Reaching forward from a level 40 mm spray pipe, this hollow arm brings soap emulsion at about 40 °C to wire drawing dies below it, and to a 2 mm plate with four jets that closes its front end and serves the dies farther on. The pipe feeds it through two 10 mm ports, 25 mm to either side of its middle line; from the pipe's axis, the four dies to be wetted lie 32, 45.5, 59 and 72.5 mm in front, their mouths 22.5 mm right of the middle line, with the wire entering from the left 34 to 37 mm below the axis. Dies are lifted out upward by hand, so the arm should cover few of them and stay above their tops, 27 mm below the axis; clogged jets could raise the pressure to 2.5 bar, and 40 are needed a year.

A box section gives a flat floor to drill and room for both ports, so I saw the nozzle from 90 × 30 × 2 mm tube in 304, which the emulsion doesn't rust. Its rear end is coped to the 40 mm pipe for welding. As the tube is lower than the pipe, the curve closes it at top and bottom.

Four 4 mm jets in the floor repeat the dies' 13.5 mm pitch. They lie 18.5 mm right of the middle, so each falls on the wire 4 mm before its die and is carried in.

The arm ends 88 mm from the pipe's axis. A fifth jet, at 86 mm, would break into the end weld, and a longer arm would cover more dies. Its underside is 15 mm below the axis, 12 mm above the highest die under it.

At 2.5 bar the floor, as a plate held on four sides, sees about 0.37 × 0.25 × 73²/2² = 123 MPa, below 304's yield.

The part in FreeCAD (millimetres):

```python
"""Nozzle."""

import FreeCAD as App
import Part
from FreeCAD import Vector

DOWN = Vector(0, 0, -1)
RIGHT = Vector(1, 0, 0)
STEPS = 20
STEP_PITCH = 13.5
STEP_Y0 = -42
STEP_LAND = 5
STEP_FLANK = 2.5
STEP_Y = [STEP_Y0 - k * STEP_PITCH - STEP_FLANK - STEP_LAND / 2 for k in range(STEPS)]
DIE_L = 10
HOLDER_W = 75
BACKING_T = 5
SPRAY_Y = -42
SPRAY_D = 40
SPRAY_T = 2
NOZZLE_W, NOZZLE_H, NOZZLE_R, NOZZLE_Y = 90, 30, 4, -130
SPRAY_JET = 4
DIE_MOUTH_X = HOLDER_W / 2 - BACKING_T - DIE_L


def rounded_bar(width, height, radius, length):
    """A bar from y = 0 toward the front, its long edges rounded."""
    bar = Part.makeBox(width, length, height, Vector(-width / 2, -length, -height / 2))
    long_edges = [e for e in bar.Edges if abs(e.Vertexes[0].Y - e.Vertexes[1].Y) > 1e-3]
    return bar.makeFillet(radius, long_edges)


def box_section(width, height, wall, radius, length):
    outer = rounded_bar(width, height, radius, length)
    inner = rounded_bar(width - 2 * wall, height - 2 * wall, radius - wall, length)
    return outer.cut(inner)


def drill(shape, points, way, d, depth):
    """Holes that start at the points and go that way."""
    return shape.cut([Part.makeCylinder(d / 2, depth, Vector(*p), way) for p in points])


nozzle = box_section(NOZZLE_W, NOZZLE_H, SPRAY_T, NOZZLE_R, SPRAY_Y - NOZZLE_Y)
nozzle = drill(nozzle, [(-NOZZLE_W, 0, 0)], RIGHT, SPRAY_D, 2 * NOZZLE_W)  # coped to the spray pipe
jets = [(DIE_MOUTH_X - SPRAY_JET, y - SPRAY_Y, 0) for y in STEP_Y if NOZZLE_Y + SPRAY_JET < y < SPRAY_Y - SPRAY_D / 2]
nozzle = drill(nozzle, jets, DOWN, SPRAY_JET, NOZZLE_H)  # jets on the dies below

result = nozzle.removeSplitter()
Part.show(result)
```
